Two of a small quadcopter's four rotors turn clockwise, seen from above; design the propeller for them. It goes straight on a motor shaft 0.8 mm in diameter that stands 4.6 mm out of the can. Heights here are from the can's top.

A cap surrounds the shaft: its hole is 4.6 mm wide and its top is at 0.9 mm. The aircraft's body wall is 21.5 mm from the axis, and a ledge of the body, 3 mm high, begins 17.4 mm out. The guard's underside is at 11 mm over the axis, but at only 7 mm over the outer blade tips.

Each rotor should give 8.4 g of thrust in hover from about 0.42 mN m at 21,500 rpm, and run up to 28,500 rpm. It must hold on by itself, yet come off by hand when a blade is damaged. Expect it to strike curtains and furniture. 200,000 a year.

The wall at 21.5 mm sets the size: a 41 mm propeller leaves 1 mm. Two blades in polypropylene bend on a strike where a brittle plastic would snap, and moulding makes hub and blades in one shot.

The blades twist from about 20 degrees at 8 mm radius to 11 degrees at 18 mm, because the outer part moves faster. They are cambered, with a round nose and a tail that thins to 0.25 mm. The outer half stays 0.8 mm thick so that the mould fills. A small gusset supports each root.

The 3.3 mm hub turns freely in the cap's hole. Its bore is 1 mm wide with three narrow ribs that leave 0.68 mm. The shaft crushes them, so the grip hardly depends on the bore's exact size; I expect about 20 N, to be tested. The bore is 4.1 mm deep, so the shaft bottoms while the hub is still 0.5 mm above the can.

CAD program (CadQuery, mm):

```python
"""Propeller A. Heights in the program are from the hub's lower face, which sits 0.5 above the can's top."""

import math

import cadquery as cq

LEAD_IN = 0.3
SHAFT_D, SHAFT_OUT = 0.8, 4.6
PROP_R, HUB_D, HUB_H, NOSE_D, NOSE_TOP = 20.5, 3.3, 4.7, 2.8, 6.2
NOSE_WELL_D, NOSE_WELL_DEPTH = 1.0, 0.3
HUB_GAP = 0.5
PROP_BORE_D, PROP_GRIP_D, PROP_RIB_D = 1.0, SHAFT_D - 0.12, 0.3
PROP_BORE_L = SHAFT_OUT - HUB_GAP  # the shaft bottoms before the hub meets the can
BLADE_ROWS = [
    (0.8, 1.0, 4.5, -1.0, 3.4, 0.2, 1.5),
    (3.0, 2.4, 4.9, -2.4, 2.8, 0.5, 1.2),
    (5.5, 3.5, 5.2, -3.6, 2.3, 0.8, 1.0),
    (8.0, 4.0, 5.2, -4.1, 2.2, 0.8, 0.9),
    (10.5, 3.9, 5.2, -3.8, 2.5, 0.7, 0.8),
    (13.0, 3.6, 5.0, -3.3, 3.0, 0.6, 0.8),
    (15.5, 3.1, 4.9, -2.9, 3.4, 0.5, 0.8),
    (18.0, 2.7, 4.7, -2.4, 3.7, 0.4, 0.8),
    (PROP_R + 0.1, 2.2, 4.6, -2.0, 4.0, 0.2, 0.8),
]
BLADE_NOSE = [(0, 0, 0), (0, 0, 0.5), (0.3, 1.5, 0.55)]  # control points of a flank, as shares of chord, camber and thickness
BLADE_TAIL, BLADE_LAND = 1.1, 0.25  # the tail tapers over this length to a land of this thickness
BLADE_SHOULDER, BLADE_DROOP = 0.9, 3.3  # thickness at the tail's root, as a share, and its slope in cambers a chord; full enough to fill
BLADE_TIP_R = 1.7
GUSSET_L, GUSSET_Z, GUSSET_T = 2.6, 2.2, 0.7


def side_slab(points, width):
    """A side view (r, z) given a width, centred on a blade."""
    return cq.Workplane("XZ").polyline(points).close().extrude(width / 2, both=True)


def blade_line(row, hand, side):
    """Points (y, z) of a blade's back (side 1) or face (-1), from the leading edge: the controls of a round nose and an arch, then the end of a straight tail."""
    r, lead_y, lead_z, trail_y, trail_z, camber, thickness = row
    tail = min(BLADE_TAIL / (lead_y - trail_y), 0.3)

    def spot(along, arch, half):
        return cq.Vector(
            hand * (lead_y + (trail_y - lead_y) * along),
            lead_z + (trail_z - lead_z) * along + arch * camber + side * half,
        )

    edge = spot(1, 0, BLADE_LAND / 2)
    shoulder = spot(1 - tail, BLADE_DROOP * tail, BLADE_SHOULDER * thickness / 2)
    nose = [spot(along, arch, half * thickness) for along, arch, half in BLADE_NOSE]
    return [*nose, shoulder + (shoulder - edge) * 0.7, shoulder, edge]


def blade_section(row, hand):
    """The cambered aerofoil of a blade."""
    back, face = (blade_line(row, hand, side) for side in (1, -1))
    return (
        cq.Workplane("YZ", origin=(row[0], 0, 0))
        .bezier(back[:-1])
        .polyline([back[-2], back[-1], face[-1], face[-2]])
        .bezier(face[-2::-1])
        .close()
        .val()
    )


hand = -1

start = PROP_R - BLADE_TIP_R - 0.5
lead, trail = (hand * BLADE_ROWS[-2][k] * 1.06 for k in (1, 3))
tip = (
    cq.Workplane("XY")
    .bezier([(start, lead), (PROP_R + 0.35, 0.75 * lead), (PROP_R + 0.35, 0), (PROP_R + 0.35, 0.75 * trail), (start, trail)])
    .lineTo(start, 2 * trail)
    .lineTo(PROP_R + 1, 2 * trail)
    .lineTo(PROP_R + 1, 2 * lead)
    .lineTo(start, 2 * lead)
    .close()
    .extrude(NOSE_TOP + 1)
)
gusset = side_slab(
    [(HUB_D / 2 - 0.5, GUSSET_Z), (HUB_D / 2 + GUSSET_L, HUB_H - 0.6), (HUB_D / 2 - 0.5, HUB_H - 0.6)],
    GUSSET_T,
)
blade = (
    cq.Workplane(obj=cq.Solid.makeLoft([blade_section(row, hand) for row in BLADE_ROWS]))
    .cut(tip)
    .union(gusset)
)

nose_r = NOSE_D / 2
nose_low, nose_mid = (
    (nose_r * math.cos(math.radians(a)), NOSE_TOP - nose_r + nose_r * math.sin(math.radians(a)))
    for a in (15, 52.5)
)
hub = (
    cq.Workplane("YZ")
    .moveTo(0, 0)
    .lineTo(HUB_D / 2 - 0.05, 0)
    .lineTo(HUB_D / 2, HUB_H - 0.9)
    .lineTo(*nose_low)
    .threePointArc(nose_mid, (0, NOSE_TOP))
    .close()
    .revolve(360, (0, 0), (0, 1))
)

ribs = (
    cq.Workplane("XY")
    .polarArray((PROP_GRIP_D + PROP_RIB_D) / 2, 0, 360, 3)
    .circle(PROP_RIB_D / 2)
    .extrude(PROP_BORE_L)
)
bore = cq.Workplane("XY").circle(PROP_BORE_D / 2).extrude(PROP_BORE_L).cut(ribs)
lead_in = cq.Solid.makeCone(PROP_BORE_D / 2 + 0.15, PROP_GRIP_D / 2 - 0.05, LEAD_IN + 0.05)
nose_well = cq.Solid.makeCone(
    NOSE_WELL_D / 2 - 0.05,
    NOSE_WELL_D / 2,
    NOSE_WELL_DEPTH,
    pnt=cq.Vector(0, 0, NOSE_TOP - NOSE_WELL_DEPTH),
)

result = (
    hub.union(blade)
    .union(blade.rotate((0, 0, 0), (0, 0, 1), 180))
    .cut(bore)
    .cut(cq.Workplane(obj=lead_in))
    .cut(cq.Workplane(obj=nose_well))
)
```
